At the top of each outer mast rail sits a guide roller that can only be placed once the next stage is already inside. So its pin has to enter from outside the mast. Design this pin; we need 400 a year.

Datum is the inner face of the rail's web. Outward from it, three welded plates, 55 mm in all, share a 40 mm bore. Inward, the roller's hub must sit from 7 to 27 mm; its bore is 35 mm. The next stage's face is at 35 mm. An M8 set screw comes down through the plates, 42.5 mm outward, and must lock the pin.

The roller presses with 20 kN at full lift, about 20 mm inward. The pin also carries a bought thrust screw, M12 with a 22 mm bronze pad, which sets the side play against the next stage and is turned with a key from outside.

Entering from outside decides the shape: the pin must get thinner inward. The shank is 39.9 mm for the 40 mm bore and runs to 7 mm inside the rail, where its shoulder meets the roller's hub. From there a 35 mm seat, a light press fit, carries the roller and ends at 32 mm, short of the next stage.

With 20 kN at 20 mm, the shank sees about 65 MPa at the web, and the seat much the same at the shoulder. Turned 42CrMo4 leaves a wide margin for shocks.

A groove 8.4 mm wide, 42.5 mm outward, takes the set screw's tip, so the pin can't creep out. The outer end stops 4 mm inside the plates' face, so nothing catches on it.

An M12 thread on the axis holds the thrust screw. It is opened to 13 mm from outside for the key, and a 23 mm recess at the inner end gives the bronze pad room. Blackening keeps the fits true.

The part in FreeCAD (millimetres):

```python
"""Head pin."""

import FreeCAD as App
import Part
from FreeCAD import Vector

RAIL = (150, 45, 15)
OUTER_X = 310
STUB_D = 35
ROLLER_HUB = (7, 27)
STUB_END = 32
HEAD_PIN_SEAT, HEAD_PIN_L, HEAD_PIN_GROOVE = 40, 51, 35
STIFFENER_T = 15
STIFFENER_X = OUTER_X + STIFFENER_T


def rod(d, foot, length):
    return Part.makeCylinder(d / 2, length, Vector(0, 0, foot))


def chamfered(shape, size, z):
    return shape.makeChamfer(size, [e for e in shape.Edges if abs(e.CenterOfMass.z - z) < 1e-3])


def bore_for_pad(shape, foot):
    """The thread of a side pad, with room for its head and a way for the key from behind."""
    shape = shape.cut(rod(12, foot, STUB_END - foot))
    shape = shape.cut(rod(23, STUB_END - 3, 3))
    return shape.cut(rod(13, foot, 6 - foot))


shank, seat, floor, groove = HEAD_PIN_SEAT / 2 - 0.05, STUB_D / 2 + 0.01, HEAD_PIN_GROOVE / 2, OUTER_X - RAIL[2] - STIFFENER_X - 12.5

body = chamfered(rod(2 * shank, -HEAD_PIN_L, HEAD_PIN_L + ROLLER_HUB[0]), 0.5, -HEAD_PIN_L)
stub = chamfered(rod(2 * seat, ROLLER_HUB[0], STUB_END - ROLLER_HUB[0]), 1, STUB_END)
ring = rod(2 * shank + 2, groove - 4.2, 8.4).cut(rod(2 * floor, groove - 4.2, 8.4))

part = body.cut(ring).fuse(stub).removeSplitter()
part = bore_for_pad(part, -HEAD_PIN_L)

result = part.removeSplitter()
Part.show(result)
```
